Something soft has to go between a drone's two battery packs and the metal tray under them. We build 100 aircraft a year, with one in each.

The tray's floor is 180.5 mm wide, and flat for 214 mm between the bends of its end stops. From its centre, four M4 screws sit at (±58, ±63), with heads 7.6 mm across and 2.2 mm high. Each long side has a notch in the middle, 60 mm wide and 22 mm deep, which must stay open. The tray also has large windows, and a circuit board lies below them. When the packs are out, a dropped screw must not fall through.

The packs weigh 5.1 kg together and press with up to 205 N in a climb. They have soft cases that a screw head could dent. The part should stay in place when packs are lifted out.

A dropped screw could short the board as soon as the packs are plugged in again, so the pad is a closed sheet that covers every window. Only the two side notches and four screw holes are cut out. The notches must stay open, so a screw can still fall through either of them, 60 x 22 mm each. It lands at least 6 mm outside the board's edge, but can slide to the board, so the pad alone doesn't meet this need. A service instruction therefore goes with it: before anyone works over the tray with the packs out, lay a cloth at least 300 mm square over it, notches included, and find any screw that does fall through before the packs are plugged in. The cloth reaches at least (300 - 214) / 2 = 43 mm past the tray's floor on every side, so it covers both notches. If it is forgotten, they are open to a screw.

Foam 5 mm thick stands 2.8 mm above the screw heads, and the packs rest on foam alone. The load is small: the packs cover roughly 34,000 mm² of foam, but 10,000 mm² of that hangs over the tray's windows, and 205 N over the other 24,000 mm² is 0.0085 MPa. The sheet is closed-cell polyethylene foam that takes at least 0.014 MPa to squeeze by 25%, so it gives less than 1.3 mm of the 2.8 mm. The holes are 10 mm, 1.2 mm clear of the heads all round, so the pad lies flat and the tray can be unscrewed with the pad in place.

It is 210 mm long, which leaves 2 mm before the bend at each end, and as wide as the tray. The corners are rounded to 6 mm. The outline is laser cut from self-adhesive sheet, which needs no tool and keeps the pad down when a pack is lifted.

The foam's type and stiffness and the service instruction stand as comments in the model.

The model, in CadQuery:

```python
"""Battery pad. Covers the tray's windows, so that nothing falls on the board when the packs are out."""

import cadquery as cq

SIDES = (-1, 1)
CORNERS = [(i, j) for i in SIDES for j in SIDES]
POST_X = 58
POST_Y = 63
POSTS = [(i * POST_X, j * POST_Y) for i, j in CORNERS]
PACK_L = 205
PACK_W = 90
PACK_GAP = 0.5
PACK_PLAY = 7
BATTERY_PAD_T = 5
TRAY_W = 2 * PACK_W + PACK_GAP
TRAY_NOTCH_W, TRAY_NOTCH_L = 60, 22

notches = (
    cq.Workplane("XY")
    .pushPoints([(0, side * TRAY_W / 2) for side in SIDES])
    .box(TRAY_NOTCH_W, 2 * TRAY_NOTCH_L, BATTERY_PAD_T, centered=(True, True, False))
    .edges("|Z")
    .fillet(6)
)

# Self-adhesive closed-cell polyethylene foam that takes at least 0.014 MPa to squeeze by 25%.
# Service instruction: before work over the tray with the packs out, lay a cloth at least 300 mm square over it, notches included.
# Find any screw that falls through before the packs are plugged in.
pad = (
    cq.Workplane("XY")
    .box(PACK_L + PACK_PLAY - 2, TRAY_W, BATTERY_PAD_T, centered=(True, True, False))
    .edges("|Z")
    .fillet(6)
    .cut(notches)
    .faces(">Z")
    .workplane(origin=(0, 0, 0))
    .pushPoints(POSTS)
    .hole(10)
)

result = pad
```
